Needed: the left upright of a fireplace's painted front frame, 1,500 a year. Measure x inward from its outer edge, z from the floor and depth from the wall face. The frame is 965 mm high and stands 37 mm forward. Top and bottom members meet it on lines from the outer corners to points 50.5 mm in and 40 mm along, followed by a bevel 16 mm wide at 30°. A casing post lies 2.5 mm behind the wall face, with screw holes at x = 77.5 and z = 80, 176, 755 and 851. The firebox's front plate fills z = 200 to 689 inward of x = 60.5, and its face is 5 mm forward. The top member's rear shelf lies at z = 881. An opening door strikes the upright's inner face. Two controls must be reached from the front: a thumbwheel, 32 mm in diameter and 6 mm wide, centred at z = 165, x = 59 and 20 mm forward; and a snap-in rocker switch with a 10.5 × 28.5 mm body at z = 98.

The upright is trim, mounting flange and control panel at once, folded from one piece of 1 mm DC01. Laser cutting makes the mitres and windows in the flat; paint follows after the frame is tacked.

Its section runs 37 mm forward, 50.5 mm across the face, over the bevel and straight back to the post. There a 20 mm flange lies flat on the post, with four 5 mm holes on the given centres.

The firebox plate would foul this flange. Between z = 197 and 692 I cut the flange away and stop the inner face 5.5 mm forward, which leaves 0.5 mm to the plate. When a door strikes, the plate backs the thin sheet. Two more such cuts, at the ends, clear the top and bottom members.

The controls sit in the bevel, which is 18.5 mm wide along its slope and faces the user. Both windows are 10.8 × 28.8 mm, and the wheel passes through too. At the size of the switch's body, 10.5 × 28.5 mm, they would leave the switch no play, and paint on the edges takes about 0.1 mm more. The extra 0.3 mm leaves the switch about 0.2 mm of play after painting.

CAD program (OpenSCAD, mm):

```openscad
// Faceplate left.

$fn = 96;

EPS = 0.01;
SIDES = [1, -1];
SHEET = 1;
PLATE = 5;
CLEAR = 5;
POST_Y = 2.5;
FACE_W = 933;
FACE_H = 965;
FACE_D = 37;
STILE = 50.5;
RAIL = 40;
HEADER = 84;
BEVEL = 16;
BEVEL_ANGLE = 30;
BEVEL_Y = BEVEL * tan(BEVEL_ANGLE) - FACE_D;
REVEAL_Y = -PLATE - 0.5;  // the firebox's front plate backs the inner face when a door strikes it
MITRE_GAP = 0.3;
LOUVRE_TOPS = [195, 870];
CARRIER_H = 134;
CARRIER_PITCH = 96;
TAB_X = 389;
TAB_W = 20;
JAMB_ROOM = [197, 692];
LOUVRE_Z = [for (top = LOUVRE_TOPS) top - CARRIER_H / 2];
FRONT_Z = [for (z = LOUVRE_Z, i = SIDES) z + i * CARRIER_PITCH / 2];
WHEEL_Z = 165;
SWITCH_Z = 98;
CONTROL_WINDOW = [10.8, 28.8];  // the switch's body is 10.5 x 28.5; the rest is for paint and play

function heading(a, b) = atan2(b.y - a.y, b.x - a.x);
function left(angle) = [-sin(angle), cos(angle)];

// One skin of the folded sheet, at this depth into the metal; r is negative where the fold turns right.
function skin(points, t, depth) =
    let (
        last = len(points) - 1,
        along = [for (i = [0 : last - 1]) heading(points[i], points[i + 1])]
    )
    [
        points[0] + depth * left(along[0]),
        for (i = [1 : last - 1])
            let (
                a = along[i - 1],
                turn = along[i] - a,
                r = turn > 0 ? 2 * t : -t,
                centre = points[i] + (left(a) + left(a + turn)) * r / (1 + cos(turn)),
                steps = ceil(abs(turn) * $fn / 360)
            )
            for (k = [0 : steps]) centre - (r - depth) * left(a + turn * k / steps),
        points[last] + depth * left(along[last - 1])
    ];

function reversed(list) = [for (i = [len(list) - 1 : -1 : 0]) list[i]];

// Sheet folded along these points, with the metal on their left and inside radii of one thickness.
module section(points, t, length) {
    linear_extrude(length)
        polygon(concat(skin(points, t, 0), reversed(skin(points, t, t))));
}

// A faceplate member along z, with x from its outer edge: side, face, bevel and tail, mitred at both ends.
module trim(length, face, mitre, setback, tail) {
    corner = MITRE_GAP + 2 * SHEET * mitre / face;  // the side is cut square
    cut = [
        [-SHEET, corner],
        [2 * SHEET, corner],
        [face, mitre + MITRE_GAP],
        [face + BEVEL - 2 * SHEET, mitre + setback],
        [2 * HEADER, mitre + setback]
    ];
    points = concat([[0, 0], [0, -FACE_D], [face, -FACE_D], [face + BEVEL, BEVEL_Y]], tail);
    intersection() {
        section(points, SHEET, length);
        translate([0, FACE_D, 0])
            rotate([90, 0, 0])
                linear_extrude(3 * FACE_D)
                    polygon(concat(cut, [for (p = reversed(cut)) [p.x, length - p.y]]));
    }
}

// Its rear flange lies on the post above and below the firebox's front plate, and is cut away for that plate.
module faceplate_side() {
    inner = STILE + BEVEL;
    back = POST_Y - SHEET;
    difference() {
        trim(FACE_H, STILE, RAIL, BEVEL - 1.7, [[inner, back], [inner + TAB_W, back]]);
        for (span = [[0, RAIL + BEVEL], JAMB_ROOM, [FACE_H - HEADER - MITRE_GAP, FACE_H]])
            translate([STILE, REVEAL_Y, span[0]])
                cube([2 * inner - STILE, POST_Y - REVEAL_Y + EPS, span[1] - span[0]]);
        // screws
        for (z = FRONT_Z)
            translate([FACE_W / 2 - TAB_X, POST_Y + EPS, z])
                rotate([90, 0, 0])
                    cylinder(d = CLEAR, h = 2 * SHEET);
    }
}

module windows() {
    translate([STILE + BEVEL / 2, (BEVEL_Y - FACE_D) / 2, 0])
        rotate([0, 0, BEVEL_ANGLE])
            for (z = [WHEEL_Z, SWITCH_Z])
                translate([0, 0, z])
                    cube([CONTROL_WINDOW[0], 3 * SHEET, CONTROL_WINDOW[1]], center = true);
}

difference() {
    faceplate_side();
    windows();
}
```
